This is the belly of a 70 g camera quadcopter, and everything else is built up on it. Millimetres from the body's middle: x to the tail, y right, z up from the floor. 50,000 a year.

- Top shell: meets it at z 6.8 on a 48 × 36 outline, corners cut from (24, 14.2) to (20.2, 18). Its bosses, bored 1.1, end at z 9.9 at (±15.5, ±15.5).
- Two side frames outside y ±18, each lifting 0.74 N and tipping 16 N mm. Rib pairs 2.6 apart at x ±8 reach down to z 5.3; feet at z 9.9 are bored 1.6 at (±12.1, ±16.1).
- Deck: underside z 13.1; 8 mm screws start at z 14.2.
- Cell 38 × 25 × 7.5, swelling 0.6, changed from the tail.
- Camera 8 × 8 × 3.4: front x −21.8, axis z 10.8.
- Lens bezel on the camera's axis: neck 8 in diameter from x −24 to −22.8, then a 9 mm flange to x −21.8.
- Whip aerial, 2.2 diameter: lies across above the camera, axis at x −20.2, z 17.3.
- Switch 8.5 × 3.7, worked from below.
- Door pegs, 1.4 diameter: x 24.75, z 5.75, |y| 12.9 to 15.
- Cooling air for cell and boards.

One piece has to locate many others, so I mould it in ABS with a 1 mm floor and let nearly everything stand up along the pull. The cell gets a bay 26 mm wide and 8.1 mm high, open at the tail, with side walls 1.2 mm thick at the foot and five slots under it.

At each arm a 2.5 mm key fills the gap between the frame's ribs. The ribs hook behind the shell's rim, which shares the tipping load with the deck. A post beside the key takes the last 3.7 mm of the 8 mm screw.

Wells at the corners sink the top shell's screw heads and leave 1 mm of plastic above them. Four tapered crush ribs grip the camera, so its size may vary a little. Two fins press the switch against the bay wall, over a slot for its lever. The door's pegs drop into two ears with 1.5 mm slots that open upward. Further slots under the nose and beside the bay let air up to the boards.

The part in CadQuery (millimetres):

```python
"""Bottom shell."""

import cadquery as cq
from math import radians, tan

WALL = 1
DRAFT = 1  # outer walls
FINE_DRAFT = 0.6  # ribs, bosses and deep walls
PLAY = 0.1
GRIP = 0.2  # interference of the camera's ribs; the switch's fins take half of it
LEAD_IN = 0.3
CORNER_R = 0.3  # inside corners
QUARTERS = [(-1, -1), (-1, 1), (1, 1), (1, -1)]
PILOT_D = 1.1
CLEAR_D = 1.6
LONG_SCREW = 8
PILOT_SPARE, PILOT_TAPER = 0.7, 0.05  # depth beyond the tip; a drafted pilot's mouth is wider by this much
BODY_X = 24  # half length
TOP_Y = 14.2  # half width of the arched top
BODY_Y = 18  # half width over the chamfers
CHAMFER_X = 3.8
BELLY_Z = 4
SEAM_Z = 6.8
BELLY_EDGE = 0.6
FLOOR_Z = BELLY_Z + WALL
SHELL_SCREW_X, SHELL_SCREW_Y, WELL_D = 15.5, 15.5, 3
LENS_Z = 10.8
BEZEL_NECK_D, BEZEL_NECK_L, SADDLE_Z = 8, 1.2, 9
CAMERA_W, CAMERA_L, CAMERA_RIB = 8, 3.4, 1  # ribs back it, and four crush ribs grip its sides
CAMERA_X = -BODY_X + BEZEL_NECK_L + WALL  # front face of the holder
WHIP_X = -20.2
WHIP_Z = 17.3
WHIP_D = 2.2
WHIP_L = 24
CELL_L = 36
CELL_W = 25
CELL_T = 7.5
CELL_SWELL = 0.6
FOAM_FITTED = 1.1
BAY_Y, BAY_WALL = CELL_W / 2 + 0.5, 1.2
BAY_X = CAMERA_X + CAMERA_L + CAMERA_RIB + PLAY + WALL  # inner face of the front wall
BAY_TOP = FLOOR_Z + CELL_T + CELL_SWELL
CELL_X = BAY_X + FOAM_FITTED
POUCH_END = CELL_X + CELL_L
VENT_PITCH, VENT_W, VENT_L = 5, 1.6, 14  # these bare the cell's underside
INLET_PITCH, INLET_L, SIDE_INLET_Y, SIDE_INLET_L, SIDE_INLET_W = 2.8, 3.4, 15.6, 9.6, 2
EAR_Y, EAR_W, EAR_OUT, EAR_TOP = 14, 2, 2.4, 7.8
DOOR_PEG_D = 1.4
SWITCH_L = 8.5
SWITCH_W = 3.7
SWITCH_TRAVEL = 2
LEVER_L = 2
LEVER_W = 1.5
SWITCH_Z = FLOOR_Z + 0.6  # on a seat; the lever stands 1.4 out of the belly
SWITCH_X = BAY_X - WALL - PLAY - SWITCH_W / 2
SWITCH_Y = CAMERA_W / 2 + 2 * PLAY + WALL + SWITCH_L / 2
PANEL_Z = 5.8
PANEL_T = 1.8
PANEL_EDGE = 1
PANEL_Y = BODY_Y + PANEL_T
ARM_X = 8
ARM_Z = 9.9
COVER_W = 2.6
ROOT_Y = BAY_Y + BAY_WALL + PLAY
ROOT_RIB = 1.2
FRAME_SCREW_X, FRAME_SCREW_Y, FOOT_END = 12.1, 16.1, 13.8
CRUSH_D = 1
DECK_T = 1.1
DECK_TOP = BAY_TOP + DECK_T


def lean(height):
    return height * tan(radians(FINE_DRAFT))


def rectangles(z, length, width, places, radius=0):
    sketch = cq.Sketch().push(places).rect(length, width).reset()
    if radius:
        sketch = sketch.vertices().fillet(radius).reset()
    return cq.Workplane("XY", origin=(0, 0, z)).placeSketch(sketch)


def circles(z, diameter, places):
    return cq.Workplane("XY", origin=(0, 0, z)).pushPoints(places).circle(diameter / 2)


def widening(z, length, width, places, height, radius=0):
    """Level rectangles, given at their foot, that widen on their way up."""
    grow = lean(height)
    top = rectangles(z + height, length + 2 * grow, width + 2 * grow, places, radius + grow if radius else 0)
    return top.extrude(-height, taper=FINE_DRAFT)


def all_corners(x, y):
    return [(sx * x, sy * y) for sx, sy in QUARTERS]


def body_plan(z, inset=0):
    x, y, cut = BODY_X - inset, BODY_Y - inset, inset * tan(radians(22.5))
    quarter = [(x, TOP_Y - cut), (BODY_X - CHAMFER_X - cut, y)]
    half = quarter + [(-u, v) for u, v in reversed(quarter)]
    return cq.Workplane("XY", origin=(0, 0, z)).polyline(half + [(-u, -v) for u, v in half]).close()


screws, feet = all_corners(SHELL_SCREW_X, SHELL_SCREW_Y), all_corners(FRAME_SCREW_X, FRAME_SCREW_Y)
bay_front, bay_end, camera_y = BAY_X - WALL - PLAY, POUCH_END - 1, CAMERA_W / 2 + PLAY

shell = body_plan(SEAM_Z).extrude(-(SEAM_Z - BELLY_Z), taper=DRAFT).faces("<Z").edges().chamfer(BELLY_EDGE)
ear = [(BODY_X - 1.5, BELLY_Z), (BODY_X + EAR_OUT - BELLY_EDGE, BELLY_Z), (BODY_X + EAR_OUT, BELLY_Z + BELLY_EDGE), (BODY_X + EAR_OUT, EAR_TOP),
       (BODY_X + DOOR_PEG_D + PLAY + LEAD_IN, EAR_TOP), (BODY_X + DOOR_PEG_D + PLAY, EAR_TOP - LEAD_IN), (BODY_X + DOOR_PEG_D + PLAY, FLOOR_Z),
       (BODY_X, FLOOR_Z), (BODY_X, SEAM_Z), (BODY_X - 1.5, SEAM_Z)]
for side in (-1, 1):
    shell = shell.union(cq.Workplane("XZ", origin=(0, side * EAR_Y, 0)).polyline(ear).close().extrude(EAR_W / 2, both=True))
tub = body_plan(SEAM_Z, WALL).extrude(-(SEAM_Z - FLOOR_Z), taper=DRAFT).faces("<Z").edges().fillet(CORNER_R)
shell = shell.cut(tub)
shell = shell.cut(rectangles(FLOOR_Z, 6, 2 * BAY_Y, [(BODY_X, 0)]).extrude(3))  # the cell's way in

# cell bay
bay = widening(FLOOR_Z, 2 * BODY_X, 2 * BAY_Y, [(BAY_X + BODY_X, 0)], BAY_TOP, 2 * CORNER_R).faces("<Z").edges().fillet(CORNER_R)
bay_walls = (
    rectangles(FLOOR_Z, bay_end - bay_front, 2 * (BAY_Y + BAY_WALL), [((bay_front + bay_end) / 2, 0)])
    .extrude(BAY_TOP - FLOOR_Z, taper=FINE_DRAFT)
    .cut(bay)
    .cut(widening(ARM_Z, 10, 3, all_corners(FOOT_END + 5, BAY_Y + 0.5), 4))  # low beside the top shell's bosses
)
shell = shell.union(bay_walls)

# for each arm a post, and a key that closes the slot under its leads
post_x, key_w = ARM_X + COVER_W / 2 + ROOT_RIB + PLAY, COVER_W - PLAY
posts = rectangles(FLOOR_Z, SHELL_SCREW_X - post_x, BODY_Y - ROOT_Y + 0.4, all_corners((SHELL_SCREW_X + post_x) / 2, (BODY_Y + ROOT_Y) / 2 - 0.35))
shell = shell.union(posts.extrude(ARM_Z - FLOOR_Z, taper=FINE_DRAFT))
shell = shell.cut(circles(ARM_Z, PILOT_D + PILOT_TAPER, feet).extrude(-(LONG_SCREW - (DECK_TOP - ARM_Z) + PILOT_SPARE), taper=FINE_DRAFT))
keys = (
    rectangles(FLOOR_Z, key_w, PANEL_Y - ROOT_Y + 0.5, all_corners(ARM_X, (PANEL_Y + ROOT_Y - 0.5) / 2))
    .extrude(ARM_Z - FLOOR_Z, taper=FINE_DRAFT)
    .faces(">Z").edges("|Y").chamfer(LEAD_IN)
)
under = [(BODY_Y - WALL / 2, BELLY_Z), (BODY_Y - WALL / 2, PANEL_Z), (PANEL_Y - PANEL_EDGE, PANEL_Z), (PANEL_Y + PLAY, SEAM_Z + PLAY), (PANEL_Y + PLAY, BELLY_Z)]
for side in (-1, 1):
    keys = keys.cut(cq.Workplane("YZ").polyline([(side * y, z) for y, z in under]).close().extrude(BODY_X, both=True))
shell = shell.union(keys)

# screw wells, each with a lug that centres the top shell
well_w = 2 * (SHELL_SCREW_Y - BAY_Y - PLAY)
shell = shell.union(rectangles(FLOOR_Z, well_w + 0.2, well_w, screws, 1.8).extrude(ARM_Z - FLOOR_Z, taper=FINE_DRAFT))
for sx, sy in QUARTERS:
    lug = cq.Workplane("XY").box(2.9, 1.2, 2.9, centered=(False, True, False)).rotate((0, 0, 0), (0, 0, 1), sy * (90 - sx * 45))
    shell = shell.union(lug.translate((sx * (SHELL_SCREW_X + 0.7), sy * (SHELL_SCREW_Y - 0.7), FLOOR_Z)))
shell = shell.cut(circles(-WALL, WELL_D + 2 * lean(ARM_Z), screws).extrude(ARM_Z, taper=FINE_DRAFT))
shell = shell.cut(circles(ARM_Z, CLEAR_D, screws).extrude(-2))

# camera pocket, with cradles for the whip aerial and a saddle for the bezel
front, back = CAMERA_X + 2 * PLAY, BAY_X - WALL / 2
cradles = (
    rectangles(FLOOR_Z, back - front, WALL + 2 * PLAY, [((front + back) / 2, side * (camera_y + WALL / 2)) for side in (-1, 1)])
    .extrude(WHIP_Z - 0.4 - FLOOR_Z, taper=FINE_DRAFT)
    .cut(widening(BAY_TOP, 4, 2 * CAMERA_W, [(CAMERA_X + CAMERA_L + 2, 0)], 5))
    .cut(cq.Workplane("XZ", origin=(WHIP_X, 0, WHIP_Z)).circle(WHIP_D / 2 + 0.02).extrude(WHIP_L / 2, both=True))
)
shell = (
    shell.union(cradles)
    .union(rectangles(FLOOR_Z, back - front, WALL, [((front + back) / 2, side * 2) for side in (-1, 1)]).extrude(LENS_Z - CAMERA_W / 2 - FLOOR_Z))
    .union(
        rectangles(FLOOR_Z, back - CAMERA_X - CAMERA_L, WALL + PLAY, [((back + CAMERA_X + CAMERA_L) / 2, side * 2) for side in (-1, 1)])
        .extrude(BAY_TOP - FLOOR_Z, taper=FINE_DRAFT)
    )
    .union(
        rectangles(FLOOR_Z, BEZEL_NECK_L + WALL / 2, 2 * WALL, [(CAMERA_X - (BEZEL_NECK_L + WALL / 2) / 2, side * CAMERA_W / 2) for side in (-1, 1)])
        .extrude(SEAM_Z - FLOOR_Z)
    )
    .union(rectangles(SEAM_Z, WALL, WALL, [(CAMERA_X - WALL / 2, side * CAMERA_W / 2) for side in (-1, 1)]).extrude(WALL))  # before its lower corners
)
crush_r, crush_h = CRUSH_D / 2, LENS_Z + 1.5 - FLOOR_Z
crush_rib = (
    cq.Workplane("XZ")
    .polyline([(0, 0), (crush_r + lean(crush_h), 0), (crush_r, crush_h), (crush_r / 2, crush_h + 0.6), (0, crush_h + 0.6)])  # with a lead-in
    .close()
    .revolve(360, (0, 0, 0), (0, 1, 0))
    .val()
)
shell = shell.union(
    cq.Workplane("XY", origin=(CAMERA_X + CAMERA_L / 2, 0, FLOOR_Z))
    .rarray(CAMERA_L / 2, CAMERA_W - GRIP + CRUSH_D + PLAY / 2, 2, 2)
    .eachpoint(lambda loc: crush_rib.moved(loc), True)
)
neck = cq.Workplane("XY").cylinder(4, BEZEL_NECK_D / 2).rotate((0, 0, 0), (0, 1, 0), 90).translate((-BODY_X, 0, LENS_Z))
shell = shell.union(rectangles(SEAM_Z, WALL, BEZEL_NECK_D, [(WALL / 2 - BODY_X, 0)]).extrude(SADDLE_Z - SEAM_Z).cut(neck))

# switch pocket: a seat, a stop at its end and two fins that press it against the bay
shell = (
    shell.union(rectangles(FLOOR_Z, SWITCH_W + 1, SWITCH_L + 0.6, [(SWITCH_X, SWITCH_Y)], 0.5).extrude(SWITCH_Z - FLOOR_Z))
    .union(rectangles(FLOOR_Z, 2.4, WALL + 0.5, [(SWITCH_X + 1.4, SWITCH_Y + (SWITCH_L + WALL) / 2)]).extrude(2.9))
    .cut(widening(SWITCH_Z, SWITCH_W, SWITCH_L + PLAY, [(SWITCH_X, SWITCH_Y)], CELL_T + 1))
)
nose, heel, top = SWITCH_X - SWITCH_W / 2 + GRIP / 2, WALL + 2 * PLAY - BODY_X, FLOOR_Z + 2.9
fin = [(WALL / 2 - BODY_X, FLOOR_Z), (nose, FLOOR_Z), (nose, top - 0.5), (nose - LEAD_IN, top), (heel, top), (heel, SEAM_Z), (WALL / 2 - BODY_X, SEAM_Z)]
for side in (-1, 1):
    shell = shell.union(cq.Workplane("XZ", origin=(0, SWITCH_Y + side * 2, 0)).polyline(fin).close().extrude(WALL / 2, both=True))

# openings in the floor: switch lever, air inlets, vents
shell = (
    shell.cut(rectangles(SWITCH_Z, LEVER_W + 1, LEVER_L + SWITCH_TRAVEL + 1, [(SWITCH_X, SWITCH_Y)], 0.4).extrude(-2))
    .cut(rectangles(FLOOR_Z, INLET_L, VENT_W, [(SWITCH_X - 0.5, k * INLET_PITCH - SWITCH_Y) for k in (-1, 0, 1)], 0.7).extrude(-2))
    .cut(rectangles(FLOOR_Z, SIDE_INLET_L, SIDE_INLET_W, [(0, side * SIDE_INLET_Y) for side in (-1, 1)], 0.7).extrude(-2))
    .cut(rectangles(FLOOR_Z, VENT_W, VENT_L, [(k * VENT_PITCH, 0) for k in range(-2, 3)], 0.7).extrude(-2))
)

result = shell
```
